This cap closes the rear of a watertight tube at 100 m of sea water (10 bar) and carries the arm's connector and electronics. The datum is the tube's end face. The tube is 33.5 mm outside. Inside, it is 31.9 mm wide for 9.2 mm, narrows to 31.2 mm by 10.2 mm, and keeps that to 20 mm. Four M2.5 screws, 90 degrees apart with one at the top, enter through its wall 7 mm from the end. The connector has an M10 x 1 thread 8 mm long, a 16 mm hexagon, a 10 x 1.5 O-ring under it and solder tails 2.5 mm beyond the thread. A board carrier with a flat foot, 21.4 mm wide and 14 mm high, bolts on 10 mm inside the datum, with M2.5 screws 8.2 mm either side of the axis and 4 mm above it. Yearly need: 1,000.

Nearly everything here is round, so the cap is turned from 6061-T6, drilled, tapped and anodised. A 2 mm flange rests on the tube's end and takes the sea's push of about 760 N, so the screws only locate the cap.

The spigot is 18.5 mm long. Two grooves, 28.8 mm across, lie in the tube's narrow seat and leave 1.2 mm for a 1.5 mm cord. The four screw holes lie outboard of the rings, where the sea can reach them, so they are blind. A wider step on the spigot backs the tube's mouth beneath the screws.

The end wall is 8 mm thick to suit the connector's thread. A counterbore 1.15 mm deep squeezes the connector's ring by 23%. Behind the thread a 13 mm bore clears the solder tails, and a 26 mm recess gives the carrier's foot a flat floor. Its two tapped holes are blind as well, with solid metal between them and the sea.

CAD program (CadQuery, mm):

```python
"""Rear cap. The tube's end face is at z = 0, z points outward to the sea, and up is -y."""

from math import radians, tan
import cadquery as cq

M2_5 = (2.5, 0.45, 2.05, 2.7)
M10_FINE = (10, 1, 9, 10.2)
DRILL_POINT = 118
LEAD_IN = 0.3
COATED_FIT = 0.1  # comes off the spigot's diameters; the anodic coat takes up to half of it
TUBE_D = 33.5
SEAT_D = 31.2  # H8
MOUTH_D = 31.9  # wider than the O-rings, so that they pass the screw holes unsqueezed
ROW = 7  # from a tube's end to its screws
ROW_SCREWS = 4
SPIGOT_D = SEAT_D - COATED_FIT
SPIGOT_L = 18.5
SPIGOT_LEAD = 0.5
SPIGOT_STEP = (MOUTH_D - COATED_FIT, 8.8)  # backs the tube's mouth under the screws
ROW_TAP_L = 4.1  # leaves 3.8 mm of wall between each hole's end and the cap's bore
GROOVE_D = 28.8
GROOVE_W = 2
GROOVES = (12, 15.5)  # middles, from the spigot's shoulder
RECESS_D = 26
RECESS_FLOOR = 10  # from the spigot's shoulder
CAP_FLANGE = 2
CAP_EDGE = 1.5
FACE_GROOVE = (13.8, 1.15)
CAP_WALL = 8
CAP_BORE = 13
CARRIER_SCREW = (8.2, 4)  # x and height
CARRIER_TAP_L = 4


def turned(points):
    """A turned piece, from its (radius, z) corners."""
    return cq.Workplane("XZ").polyline(points).close().revolve(360, (0, 0, 0), (0, 1, 0))


def tap_drill_depth(thread, depth):
    return depth + 2 * thread[1]


def tapped_hole(thread, depth):
    """A blind tapped hole that runs down from the origin."""
    d, _, core, _ = thread
    drilled = tap_drill_depth(thread, depth)
    point = core / 2 / tan(radians(DRILL_POINT / 2))
    return turned([(0, 0), (d / 2, 0), (d / 2, -depth), (core / 2, -depth), (core / 2, -drilled), (0, -drilled - point)])


def spigot_outline(shoulder, way):
    """A spigot from its shoulder to its end."""
    r, end = SPIGOT_D / 2, shoulder + way * SPIGOT_L
    step_r, step = SPIGOT_STEP[0] / 2, shoulder + way * SPIGOT_STEP[1]
    return [(step_r, shoulder), (step_r, step), (r, step + way * (step_r - r)), (r, end - way * SPIGOT_LEAD), (r - SPIGOT_LEAD, end)]


def cut_spigot(body, shoulder, way):
    """Cuts a spigot's two O-ring grooves and, on their wet side, its blind screw holes."""
    for at in GROOVES:
        groove = (
            cq.Workplane("XY", origin=(0, 0, shoulder + way * at))
            .circle(TUBE_D / 2)
            .circle(GROOVE_D / 2)
            .extrude(GROOVE_W / 2, both=True)
        )
        body = body.cut(groove)
    hole = (
        tapped_hole(M2_5, ROW_TAP_L)
        .rotate((0, 0, 0), (0, 1, 0), 90)
        .translate((SPIGOT_STEP[0] / 2, 0, shoulder + way * ROW))
    )
    for k in range(ROW_SCREWS):
        body = body.cut(hole.rotate((0, 0, 0), (0, 0, 1), 360 / ROW_SCREWS * k))
    return body


def mouth(d, z, way):
    """The lead-in of a bore that opens at z and runs on along way."""
    return [(d / 2 + LEAD_IN, z), (d / 2, z + way * LEAD_IN)]


def rear_cap_bore():
    """From the inside: recess for the carrier, and room for the connector's leads."""
    return [*mouth(RECESS_D, -SPIGOT_L, 1), (RECESS_D / 2, -RECESS_FLOOR), *mouth(CAP_BORE, -RECESS_FLOOR, 1), (CAP_BORE / 2, CAP_FLANGE - CAP_WALL)]


def carrier_screws():
    return [(side * CARRIER_SCREW[0], -CARRIER_SCREW[1]) for side in (-1, 1)]


cap = cq.Workplane("XY").circle(TUBE_D / 2).extrude(CAP_FLANGE).faces(">Z").edges().fillet(CAP_EDGE)
cap = cap.union(turned([(0, 0), *spigot_outline(0, -1), *rear_cap_bore(), (0, CAP_FLANGE - CAP_WALL)]))
cap = cut_spigot(cap, 0, -1)
cap = (
    cap.faces(">Z")
    .workplane(origin=(0, 0, CAP_FLANGE))
    .cboreHole(M10_FINE[0], FACE_GROOVE[0], FACE_GROOVE[1])  # M10 x 1 connector port
)
for x, y in carrier_screws():
    cap = cap.cut(tapped_hole(M2_5, CARRIER_TAP_L).rotate((0, 0, 0), (1, 0, 0), 180).translate((x, y, -RECESS_FLOOR)))

result = cap
```
